The top of a charging dock for a household robot. It closes a hollow tower, shows a lamp, and is where people grasp the dock.

Datum: the tower's upper edge; x from the middle, y from the front face.

- Tower: 215 x 19.5 mm outside, corners 5 mm in front and 14 mm behind. Inside its upper edge is a step 2.6 mm from the outer face and 2.3 mm deep.
- Four posts, 10.5 mm across at the top, rise from the dock's base inside the tower, at x ±46 and ±78, y 9.75. They end 0.5 mm below the edge, each with a 2.9 mm screw from below that stands 7.5 mm above the post.
- The tower has no screws of its own: this part must hold it down on the base.
- Light pipe: 10.9 x 2.7 mm, at x 0, y 9.75, with a flange below.
- Height over the edge: 15 mm at most.
- No screws in view. 50,000 a year.

The screws must clamp the tower, not just the cap. So the cap's four bosses end 0.1 mm above the tower's edge, which leaves 0.6 mm to the posts. Tightening pulls the cap onto the tower before boss and post can meet, and the tower is pressed onto the base.

I mould the cap in ABS, drawn straight up, without slides. It stands 12.5 mm high, with a 2.5 mm roof. The bosses are 6.5 mm across at the roof and taper by 1°, and each screw enters by 6.9 mm. The last 2.3 mm are its point, so full thread bites over 4.6 mm. Their holes stop 2 mm under the top, so nothing shows from above.

Upright ribs inside the walls drop 2 mm into the tower's step with 0.2 mm of play, and line up the outer faces. A 0.5 mm chamfer at the lower edge turns the seam into a neat groove and hides small offsets. The upper edge is rounded by 0.8 mm for the hand.

An 11 x 2.8 mm slot takes the light pipe from below.

The side walls are 2.5 mm thick, like the roof. A spigot all round would need 4 mm walls to hang from: they would cool last, and sink marks would show on the outside. The ribs are 1.2 mm thick at the roof, under half the wall, and taper by 0.6°. They stand 30 mm apart along front and back, clear of the posts, with one more at each end, and reach 6 mm in from the outer face.

CAD program (CadQuery, mm):

```python
"""Dock cap. The tower's upper edge lies at z 87.5, its front face at y 166."""

import cadquery as cq

WALL = 2.5
THIN = 2
DRAFT = 0.6  # degrees
SIDES = (-1, 1)  # left, right
BOSS = 6
PILOT = 2.3


def pair(*spots):
    """Each spot on the left and on the right."""
    return [(side * x, y) for x, y in spots for side in SIDES]


DOCK_HALF, DOCK_Y, DOCK_DEPTH, DOCK_RADII, DOCK_SEAM, DOCK_H = 107.5, 166, 19.5, (5, 14), 87.5, 100
DOCK_MID = DOCK_Y + DOCK_DEPTH / 2
DOCK_POSTS, DOCK_POST_TOP = pair((46, 0), (78, 0)), 87  # places from the middle of the dock
DOCK_DRAW = 0.6  # the cap's bosses end so far above the posts, so that the screws clamp the tower
LAMP = (11, 2.8)
RIB_T, RIB_REACH, RIB_ROW = 1.2, 6, range(-90, 91, 30)  # thickness, reach from the outer face, places along x


def level(z):
    """A workplane at height z, centred on the dock."""
    return cq.Workplane("XY", origin=(0, DOCK_MID, z))


def dock_plan(wall=0):
    """The tower's outline at the seam, so far inside its outer face."""
    front, back = DOCK_RADII
    return (
        cq.Sketch()
        .rect(2 * (DOCK_HALF - wall), DOCK_DEPTH - 2 * wall)
        .vertices("<Y")
        .fillet(front - wall)
        .reset()
        .vertices(">Y")
        .fillet(back - wall)
        .reset()
    )


cap = (
    level(DOCK_SEAM)
    .placeSketch(dock_plan())
    .extrude(DOCK_H - DOCK_SEAM, taper=DRAFT)
    .faces(">Z")
    .edges()
    .fillet(0.8)
    .faces("<Z")
    .edges()
    .chamfer(0.5)
)
cavity = level(DOCK_SEAM).placeSketch(dock_plan(WALL)).extrude(DOCK_H - WALL - DOCK_SEAM, taper=DRAFT)
cap = cap.cut(cavity)

# ribs that centre the cap in the tower: along front and back, and one at each end
half, end_y = DOCK_DEPTH / 2, DOCK_RADII[0] - DOCK_DEPTH / 2
rib_length, rib_inset = RIB_REACH - 1, (RIB_REACH + 1) / 2
ribs = (
    level(DOCK_H - WALL)
    .pushPoints([(x, side * (half - rib_inset)) for x in RIB_ROW for side in SIDES])
    .rect(RIB_T, rib_length)
    .pushPoints(pair((DOCK_HALF - rib_inset, end_y)))
    .rect(rib_length, RIB_T)
    .extrude(DOCK_SEAM - 2 - (DOCK_H - WALL), taper=DRAFT)
)
cap = cap.union(ribs)

# room for the tower's edge
edge_room = (
    level(DOCK_SEAM)
    .placeSketch(dock_plan())
    .extrude(-3)
    .cut(level(DOCK_SEAM).placeSketch(dock_plan(WALL + 0.3)).extrude(-3))
)
cap = cap.cut(edge_room)

bosses = (
    level(DOCK_H - WALL)
    .pushPoints(DOCK_POSTS)
    .circle((BOSS + 0.5) / 2)
    .extrude(DOCK_POST_TOP + DOCK_DRAW - (DOCK_H - WALL), taper=1)
)
pilots = (
    level(DOCK_POST_TOP)
    .pushPoints(DOCK_POSTS)
    .circle((PILOT + 0.1) / 2)
    .extrude(DOCK_H - THIN - DOCK_POST_TOP, taper=1)
)
lamp = level(DOCK_H - WALL).slot2D(*LAMP).extrude(WALL)

result = cap.union(bosses).cut(pilots).cut(lamp)
```
